- Task: closes one end of a robot's wrist pivot and keeps its ball bearing from moving outward.
- Datum: the machined face of the wrist's ear, on the pivot axis.
- Ear: round face 69.3 mm across, with a 42 mm bearing bore and four M4 threads, 9 deep, on a 52 mm circle.
- Bearing: 20 x 42 x 12. Its outer ring turns with the ear, and its face lies 2 mm below the datum.
- Shaft: 20 mm, fixed in the forearm, so it turns against the cap. It ends 3 mm below the datum.
- Side thrust: about 0.5 kN when the robot swings.
- Oil mist and dust must stay out.
- 800 a year.

The cap turns with the bearing's outer ring while the inner ring and shaft stand still, so it may touch the outer ring only. A spigot of 41.96 mm reaches 2 mm into the bore and stops that ring. It is hollowed to 36 mm, which clears the inner ring. The shaft's end stays 3 mm from the closed floor.

The disc is 68 mm across, about 0.7 mm inside the ear's edge all round, and 4 mm thick. Four 4.5 mm holes take the screws, which share 0.5 kN, a small load for M4.

Bare metal alone wouldn't seal the disc to the ear, as a spigot a few hundredths too long holds the joint open to oil mist and dust. So a 1 mm bead of liquid sealant goes on the ear's face when the cap is fitted, on a 45 mm circle between the bore and the screws. It fills that gap, and the spigot stands between it and the bearing. Whenever the cap has been off, both faces are cleaned and the bead is laid anew.

Everything but the holes is round, so it is turned from 6061 bar, with the spigot first. Aluminium is strong enough and light at the end of the arm. Paint protects the outside. The spigot and the face round it are masked and stay bare, as the spigot has only 0.02 mm of room all round, less than a coat of paint.

CAD program (FreeCAD, mm):

```python
"""Wrist cap."""

import math
import FreeCAD as App
import Part
from FreeCAD import Vector

LEAD_IN = 0.5
FIT = 0.04
CLEARANCE = {3: 3.4, 4: 4.5, 5: 5.5, 6: 6.6, 8: 9, 10: 11, 12: 13.5, 14: 15.5}
EAR_R = 35
EAR_OUT = 50
CAP_THICK = 4
WRIST_CAP_SCREWS = 52
WRIST_BEARING = (20, 42, 12)  # 6004


def polar(radius, angle):
    return radius * math.cos(math.radians(angle)), radius * math.sin(math.radians(angle))


def circle_of(diameter, count, first=0):
    return [polar(diameter / 2, first + 360 * k / count) for k in range(count)]


def turned(profile):
    """A solid of revolution about Z, from corners (radius, z)."""
    points = [Vector(x, 0, z) for x, z in profile]
    face = Part.Face(Part.makePolygon(points + points[:1]))
    return face.revolve(Vector(0, 0, 0), Vector(0, 0, 1), 360)


WRIST_SEAT = EAR_OUT - 2 - WRIST_BEARING[2]


def bearing_cap(radius, bearing, spigot, screw_circle, screw):
    """Its spigot bears on the outer ring only."""
    r = bearing[1] / 2 - FIT / 2
    outside = [(r - LEAD_IN, -spigot), (r, LEAD_IN - spigot), (r, 0), (radius, 0), (radius, CAP_THICK - 1), (radius - 1, CAP_THICK)]
    inside = [(0, CAP_THICK), (0, 0), (bearing[1] / 2 - 3, 0), (bearing[1] / 2 - 3, -spigot)]
    screw_holes = [Part.makeCylinder(CLEARANCE[screw] / 2, CAP_THICK + 2, Vector(x, y, -1))
                   for x, y in circle_of(screw_circle, 4)]
    return turned(outside + inside).cut(screw_holes)


# fitted with a bead of liquid sealant under its disc
result = bearing_cap(EAR_R - 1, WRIST_BEARING, EAR_OUT - WRIST_SEAT - WRIST_BEARING[2], WRIST_CAP_SCREWS, 4)
Part.show(result)
```
